A side brush sweeps dirt from the skirting into a floor robot's path. This hub holds its bristles and is pushed on and pulled off by the owner, without tools. Datum: the brush's upright axis, z above ground.
- Drive stub from above: a hexagon 5.9 across flats, z 19 to 14.5. Below it two springy prongs reach down to z 10, with a neck 5.2 across and barbs 5.8 across at z 11.4.
- Felt seal above, underside at z 19.
- Well in the chassis: 34 mm across.
- Bristles come as tufts 2.8 mm thick, held by an anchor wire driven in with them. They should meet the floor within 40 mm of the axis.
- Stay 2 mm off the ground.
- Peak torque 0.06 N m; hair and grit.
- 200,000 a year.

Polypropylene is tough enough to take anchor wires without cracking and soft enough for a snap fit, so the hub is injection moulded in it. The tuft holes are drilled afterwards.

Six holes of 2.75 mm point 18° downward from the rim at z 7.5. Bristles leaving at radius 13 meet the floor at 13 + 7.5 / tan 18° = 36 mm. A solid block behind each hole gives the wire 5 mm of depth.

The hexagonal socket, 6.05 across flats, takes the torque. Below it a ring 5.3 mm across catches above the prongs' barbs with 0.25 mm of overlap. It is split into three beads, which give way to a firm pull and also let the moulding core strip out.

The hub is 26 mm across, hollow from above, and ends below in a smooth dome at z 3.4. Three lugs on the rim reach to radius 15.3, inside the well.

The model, in FreeCAD:

```python
"""Brush hub."""

from math import atan2, cos, pi, radians, sin, tan

import FreeCAD as App
import Part
from FreeCAD import Vector


HUB_D = 26
HUB_FOOT = 5
HUB_RIM = 17
HUB_TOP = 19
TUFTS = 6
TUFT_HOLE = 2.75
TUFT_Z = 7.5
TUFT_DIP = 18
TUFT_DEPTH = 5
STUB_AF = 5.9
STUB_FOOT = 10
STUB_NECK = 14.5
BARB_Z, BARB_R, BARB = 11.4, 2.9, 0.3  # the brush snaps over the split stub

ORIGIN = Vector(0, 0, 0)
UP = Vector(0, 0, 1)
THIRD = 22  # half the angle of a lug, and of a gap between two beads


def bearing(r, angle, z):
    """The place at radius r, so many degrees from -y toward +x."""
    return Vector(r * sin(radians(angle)), -r * cos(radians(angle)), z)


def spread(shape, count):
    """Copies of a shape, evenly about the z axis."""
    return [shape.rotated(ORIGIN, UP, 360 * k / count) for k in range(count)]


def block(x0, x1, y0, y1, z):
    return Part.makePolygon([Vector(x0, y0, z), Vector(x1, y0, z), Vector(x1, y1, z), Vector(x0, y1, z), Vector(x0, y0, z)])


def hexagon(across_flats, z):
    r = across_flats / 2 / cos(radians(30))
    corners = [Vector(r * cos(radians(60 * k)), r * sin(radians(60 * k)), z) for k in range(6)]
    return Part.makePolygon(corners + corners[:1])


def sector(z):
    """A triangle from the axis toward -y, wider than the hub."""
    return Part.Face(Part.makePolygon([Vector(0, 0, z), bearing(20, THIRD, z), bearing(20, -THIRD, z), Vector(0, 0, z)]))


def turned(wire):
    """Revolves a closed profile in the XZ plane about the z axis."""
    return Part.Face(wire).revolve(ORIGIN, UP, 360)


def hub_profile():
    r = HUB_D / 2
    start = Vector(0, 0, HUB_FOOT - 1.6)
    dome_end = Vector(6, 0, HUB_FOOT)
    dome = Part.Arc(start, Vector(3.4, 0, HUB_FOOT - 1.2), dome_end).toShape()

    # the foot's outer corner, rounded to radius 1 against the leaning rim
    lean = atan2(0.2, HUB_RIM - HUB_FOOT)
    centre = Vector(r - 0.2 - tan(pi / 4 - lean / 2), 0, HUB_FOOT + 1)
    middle = (pi / 2 + lean) / 2
    round_start = centre - UP
    round_end = centre + Vector(cos(lean), 0, -sin(lean))
    corner = Part.Arc(round_start, centre + Vector(cos(middle), 0, -sin(middle)), round_end).toShape()

    foot = Part.makePolygon([
        dome_end,
        Vector(6.9, 0, HUB_FOOT),
        Vector(7.2, 0, HUB_FOOT - 0.8),
        Vector(8.3, 0, HUB_FOOT - 0.8),
        Vector(8.7, 0, HUB_FOOT),
        round_start,
    ])
    rim = Part.makePolygon([
        round_end,
        Vector(r, 0, HUB_RIM),
        Vector(r - 1.6, 0, HUB_RIM),
        Vector(r - 1.8, 0, HUB_FOOT + 1.8),
        Vector(5.3, 0, HUB_FOOT + 1.8),
        Vector(5.1, 0, HUB_TOP),
        Vector(0, 0, HUB_TOP),
        start,
    ])
    return Part.Wire([dome] + foot.Edges + [corner] + rim.Edges)


def brush_hub_blank():
    r = HUB_D / 2
    hub = turned(hub_profile())

    z0, z1 = HUB_FOOT + 1, TUFT_Z + 3.4
    inset = (z1 - z0) * tan(radians(0.6))
    rib = Part.makeLoft([
        block(6.6, r - 1, -2.15, 2.15, z0),
        block(6.6 + inset, r - 1 - inset, -2.15 + inset, 2.15 - inset, z1),
    ], True, True)

    # lugs on the rim
    inset = 1.5 * tan(radians(1))
    lug_r = r + 2.3
    ring = Part.makeCone(lug_r - inset, lug_r, 1.5, Vector(0, 0, HUB_RIM - 1.5))
    ring = ring.cut(Part.makeCylinder(r - 0.5, 3.5, Vector(0, 0, HUB_RIM - 2.5)))
    wedge = sector(HUB_RIM).extrude(Vector(0, -inset / sin(radians(THIRD)), -1.5))
    lug = ring.common(wedge)

    hub = hub.multiFuse(spread(rib, TUFTS) + spread(lug, 3)).removeSplitter()

    z0 = STUB_NECK - 0.2
    inset = (HUB_TOP - z0) * tan(radians(0.5))
    socket = Part.makeLoft([
        hexagon(STUB_AF + 0.15 - 2 * inset, z0),
        hexagon(STUB_AF + 0.15, HUB_TOP),
    ], True, True)
    hub = hub.cut(socket)

    ring = BARB_R - BARB + 0.05
    hub = hub.cut(turned(Part.makePolygon([
        Vector(0, 0, STUB_NECK),
        Vector(BARB_R, 0, STUB_NECK),
        Vector(BARB_R, 0, STUB_NECK - 0.2),
        Vector(ring, 0, BARB_Z + 1.6),
        Vector(ring, 0, BARB_Z + BARB),
        Vector(BARB_R, 0, BARB_Z + 0.05),
        Vector(BARB_R, 0, STUB_FOOT),
        Vector(BARB_R - 0.1, 0, HUB_FOOT + 1.5),
        Vector(0, 0, HUB_FOOT + 1.5),
        Vector(0, 0, STUB_NECK),
    ])))

    # parts the socket's ring into three beads
    height = STUB_NECK - STUB_FOOT
    gap = Part.makeCylinder(BARB_R, height, Vector(0, 0, STUB_FOOT))
    gap = gap.common(sector(STUB_FOOT).extrude(Vector(0, 0, height)))
    for cutter in spread(gap, 3):
        hub = hub.cut(cutter)
    return hub.removeSplitter()


hub = brush_hub_blank()

# at the hub's rim, looking out along a tuft
way = Vector(cos(radians(TUFT_DIP)), 0, -sin(radians(TUFT_DIP)))
tuft = Part.makeCylinder(TUFT_HOLE / 2, 2 * TUFT_DEPTH, Vector(HUB_D / 2, 0, TUFT_Z) - way * TUFT_DEPTH, way)
for hole in spread(tuft, TUFTS):
    hub = hub.cut(hole)

result = hub.removeSplitter()
Part.show(result)
```
